Thirty of these form the floor and long sides of a welded tool basket, so we need 600,000 a year. All heights are from the plane through the rim's wire axis.

The rim is 3.5 mm wire, and its long sides are 280 mm apart between axes. Each piece runs from one side to the other and is welded to the inside of both. On the way it lies on three 3 mm wires running lengthwise, in the middle and 90 mm to each side, with their tops 29 mm below the datum. It is welded to those as well. The corner of a tool may put 10 N on a single piece, halfway between two supports. Hands reach in all day, and everything is wet.

At this number the piece should need nothing but a few bends and rounded ends, so it is S235 wire, bent straight from the coil into a shallow tray shape.

Over a 90 mm span, 10 N gives 225 N mm. In 2.5 mm wire that is 147 MPa. In 2 mm wire it would be 287, above the 235 at which this steel yields.

The floor's axis lies 28 mm down, so the wire sinks 0.3 mm into the lengthwise ones when it is resistance welded. The sides lean out at 22 degrees and rest against the inside of the rim, where the electrodes can press them together. They end just past that crossing, to leave only a short stub near the hands. That stub still stands 1.9 mm above the top of the rim, where a square-cut edge would be sharp enough to scratch a hand. So the edges of both ends are rounded to a radius of 0.5 mm. This is done with a hollow cutter on the wire bending machine, since the rim would be in the way once the basket is welded. The bends have a 5 mm radius, twice the wire's thickness. Coating waits until the basket is welded, since powder would insulate the joints.

The model, in CadQuery:

```python
"""Cross wire."""

from math import cos, radians, sin, tan
import cadquery as cq

RIM_W = 280
RIM_D = 3.5
CROSS_D = 2.5
BASKET_DEPTH = 28
FLARE = 22
WIRE_R = 5
WIRE_TIP = 2.5
TIP_R = 0.5  # the ends stand above the rim, near the hands
SET_DOWN = 0.3  # crossing wires sink so far into each other at a weld


def flared(span, d, down):
    """A point (x, z) of a wire that leans on the inside of the rim, so far down its slope."""
    a, off = radians(FLARE), (RIM_D + d) / 2 - SET_DOWN
    return span / 2 - off * cos(a) - down * sin(a), off * sin(a) - down * cos(a)


def tray_path(span, d, depth):
    a = radians(FLARE)
    top_x, top_z = flared(span, d, -WIRE_TIP)
    floor = top_x - (top_z + depth) * tan(a)
    # the bends start and end so far from the corners
    t = WIRE_R * tan(radians(90 - FLARE) / 2)
    bend_x, bend_z = floor + t * sin(a), -depth + t * cos(a)
    return (
        cq.Workplane("XZ")
        .moveTo(-top_x, top_z)
        .lineTo(-bend_x, bend_z)
        .tangentArcPoint((-floor + t, -depth), relative=False)
        .lineTo(floor - t, -depth)
        .tangentArcPoint((bend_x, bend_z), relative=False)
        .lineTo(top_x, top_z)
    )


def cross_path():
    return tray_path(RIM_W, CROSS_D, BASKET_DEPTH)


path = cross_path()
d = CROSS_D

top_x, top_z = flared(RIM_W, d, -WIRE_TIP)
start = cq.Plane(
    origin=(-top_x, 0, top_z),
    xDir=(0, 1, 0),
    normal=(sin(radians(FLARE)), 0, -cos(radians(FLARE))),
)

result = cq.Workplane(start).circle(d / 2).sweep(path)
result = result.faces("%PLANE").edges().fillet(TIP_R)
```
